600 A at 85% duty has to pass from a 150 mm² cable into an upright copper contact tube of 32 mm diameter. We need the clamp that makes this joint, 40 a year.

The tube is free over 62 mm between a pointer's holder above and a sliding flux shroud below; stay inside that. The cable's lug has a flat palm, 30 mm wide, with one M10 hole whose centre is 13 mm from the palm's end. The lug should lie on a side of the clamp that faces along the boom, so that the cable can leave sideways.

The joint sits close above the arc, so it gets hot and cools again every seam. It must grip all round the tube, as a point contact would burn. A fitter opens it with an ordinary hexagon key to change the tube.

Contact all round rules out a set screw, so this is a slit clamp: a brass block of 88 × 45 × 30 mm with a bore of 32.03 mm and a 3 mm slit from the bore to one end. An M10 screw crosses the slit 29 mm from the bore's axis, through a clear hole in one jaw into a thread in the other, and draws the block shut. Beside the bore 6.5 mm of wall remains, which can bend.

The bore touches about 2,900 mm², so 600 A passes at 0.2 A/mm². The lug lies on the opposite end face, on an M10 thread 18 mm deep, whose drilled hole stops about 5 mm short of the bore.

Brass conducts well enough in so thick a piece, takes strong threads and mills cleanly; copper would smear, and steel would heat up. At 30 mm high the clamp uses half of the free tube, so its height can be chosen at fitting.

CAD program (CadQuery, mm):

```python
"""Current clamp. Its bore is upright; a screw across the slit draws it shut all round the tube, and the cable's lug lies on its right end."""

import cadquery as cq

PITCH = {4: 0.7, 5: 0.8, 6: 1, 8: 1.25, 10: 1.5, 12: 1.75, 16: 2, 20: 2.5}
CORE = {4: 3.3, 5: 4.2, 6: 5, 8: 6.8, 10: 8.5, 12: 10.2, 16: 14}
CLEAR = {4: 4.5, 5: 5.5, 6: 6.6, 8: 9, 10: 11, 12: 13.5, 16: 17.5}
TORCH_D = 32
CURRENT_SIZE, CURRENT_BORE, CURRENT_SLIT, CURRENT_SCREW_X = ((-42, 46), (-22.5, 22.5), (-15, 15)), TORCH_D + 0.03, 3, -29


def block(x, y, z):
    """A box between the given pairs of coordinates."""
    return cq.Workplane("XY", origin=(x[0], y[0], z[0])).box(x[1] - x[0], y[1] - y[0], z[1] - z[0], centered=False)


def tapped(d, depth, x):
    """Blind thread from the right end at x, drilled three pitches deeper."""
    core = CORE[d]
    drill = depth + 3 * PITCH[d]
    return (
        cq.Workplane("XY", origin=(x, 0, 0))
        .polyline([
            (0, 0),
            (0, d / 2),
            (-depth, d / 2),
            (-depth, core / 2),
            (-drill, core / 2),
            (-drill - 0.3 * core, 0),
        ])
        .close()
        .revolve(360, (0, 0, 0), (1, 0, 0))
    )


(left, right), (front, back), height = CURRENT_SIZE
clamp = (
    block(*CURRENT_SIZE)
    .cut(cq.Workplane("XY", origin=(0, 0, height[0])).circle(CURRENT_BORE / 2).extrude(height[1] - height[0]))
    .cut(block((left, 0), (-CURRENT_SLIT / 2, CURRENT_SLIT / 2), height))
    .cut(cq.Workplane("XZ", origin=(CURRENT_SCREW_X, front, 0)).circle(CLEAR[10] / 2).extrude(front))
    .cut(cq.Workplane("XZ", origin=(CURRENT_SCREW_X, back, 0)).circle(10 / 2).extrude(back))
    .cut(tapped(10, 18, right))
)

result = clamp
```
